- Carries one motor of a racing quadcopter and is the piece most often broken, so one spare should fit any corner.
- Datum: craft centre, with this arm in the quadrant of positive x and y.
- Clamped between two flat plates by M3 screws at (17.75, 30) and (15.25, 15.25). The plates end near x = 22 and y = 34 to 37.
- The neighbouring arms occupy the adjoining quadrants, beyond x = 0 and y = 0.
- At the two front corners a camera plate stands in the arm's layer, at x = 10.9 to 12.9 from y = 36.5 outward, and a slot in the lower plate, up to x = 7.5, begins at y = 35.3. Keep clear of both.
- The upper plate has M2 holes for a smaller flight controller, one at (10, 10). Leave 2 mm round its axis free for a screw head.
- A strap 20 mm wide passes at y = 0; stay within x = 20 up to y = 11.
- Motor axis at (63.64, 63.64). Its foot has four M3 threads on a cross of 16 and 19 mm, along x and y, and the two spacings swap from corner to corner.
- The rotating bell is 27.9 mm across. A shaft end with a 6 mm clip reaches 1.8 mm below the motor's seat.
- Load: 8.5 N upward at the motor, plus crashes.
- 4,000 a year.

One spare for every corner means a flat piece with no top or bottom, so two of the four are simply turned over. It is routed from 4 mm phenolic laminate.

The root is L-shaped and ends 0.05 mm short of both centre lines. Neighbouring roots therefore butt, and the arm can't swing about its screws. The strap side stops at x = 20.

Outside the plates the arm is 14 to 15 mm wide. At full thrust 8.5 N × 42 mm bends a 15 × 4 mm section to about 9 MPa, a small part of the sheet's strength. Hard landings, not thrust, will break it.

The motor holes are radial slots, 3.2 mm wide, from 8 to 9.5 mm off the axis, so either spacing of the cross fits either way round. A 7.5 mm centre hole clears the clip. Two prongs on the pad stand about 0.7 mm beyond the bell and meet a sideways knock before it does.

The part in OpenSCAD (millimetres):

```openscad
// Arm. One outline for all four: two are turned over. The roots butt against each other.

$fn = 96;

DIAGONAL = 180;
MOTOR_XY = DIAGONAL / 2 * cos(45);
ARM_T = 4;
POST_X = 17.75;
POST_Y = 30;
STACK = 30.5;
M3_HOLE = 3.2;
// the battery's 20 mm strap goes round the notched waist, over the upper plate
WAIST_X = 20;
SEAM = 0.05;
ROOT_ROOM = 12;
ROOT_Y = 35;
// the standard foot of 22 mm motors
MOTOR_CROSS = [16, 19];
CLIP_HOLE = 7.5;

// Outline corners: [x, y, radius]
ARM_ROOT = [
    [SEAM, ROOT_Y, 0.5], [SEAM, ROOT_ROOM, 0.5], [ROOT_ROOM, ROOT_ROOM, 2],
    [ROOT_ROOM, SEAM, 0.3], [WAIST_X, SEAM, 0.3], [WAIST_X, 11, 1.3],
    [22.2, 11.3, 0.6], [22.2, 15, 2], [40, 25.5, 2]
];
ARM_PAD = [
    [57.5, 47.7, 14], [66.5, 50, 10], [71.3, 52.6, 4], [73.8, 58.8, 2],
    [78.6, 62.7, 0.8], [75.5, 66.5, 3], [75, 71, 3]
];
ARM_HORN = [
    [31, 37.3, 14], [23.5, 35.8, 10], [18, 37.3, 3], [13.6, 37.3, 0.8],
    [13.6, ROOT_Y, 1.3]
];

function unit(v) = v / norm(v);
function xy(corner) = [corner[0], corner[1]];

// Points of the arc that rounds corner c between its neighbours a and b
function corner_arc(a, c, b, r) =
    let (
        u = unit(a - c),
        v = unit(b - c),
        half = acos(u * v) / 2,
        centre = c + unit(u + v) * r / sin(half),
        from = c + u * r / tan(half) - centre,
        to = c + v * r / tan(half) - centre,
        start = atan2(from[1], from[0]),
        turn = atan2(to[1], to[0]) - start,
        sweep = turn > 180 ? turn - 360 : turn < -180 ? turn + 360 : turn,
        steps = max(2, ceil(abs(sweep) * $fn / 360))
    )
    [for (i = [0 : steps])
        centre + r * [cos(start + sweep * i / steps), sin(start + sweep * i / steps)]];

// A face through [x, y, radius] corners.
module rounded(corners) {
    n = len(corners);
    polygon([
        for (i = [0 : n - 1])
            each corner_arc(xy(corners[(i + n - 1) % n]), xy(corners[i]),
                            xy(corners[(i + 1) % n]), corners[i][2])
    ]);
}

module motor_holes() {
    near = MOTOR_CROSS[0] / 2;
    far = MOTOR_CROSS[1] / 2;

    circle(d = CLIP_HOLE);
    for (angle = [0 : 90 : 270])
        rotate(angle)
            hull()
                for (x = [near, far])
                    translate([x, 0])
                        circle(d = M3_HOLE);
}

module arm() {
    linear_extrude(height = ARM_T)
        difference() {
            rounded(concat(
                ARM_ROOT,
                ARM_PAD,
                [for (i = [len(ARM_PAD) - 1 : -1 : 0])
                    [ARM_PAD[i][1], ARM_PAD[i][0], ARM_PAD[i][2]]],
                ARM_HORN
            ));
            translate([MOTOR_XY, MOTOR_XY])
                motor_holes();
            for (p = [[POST_X, POST_Y], [STACK / 2, STACK / 2]])
                translate(p)
                    circle(d = M3_HOLE);
        }
}

arm();
```
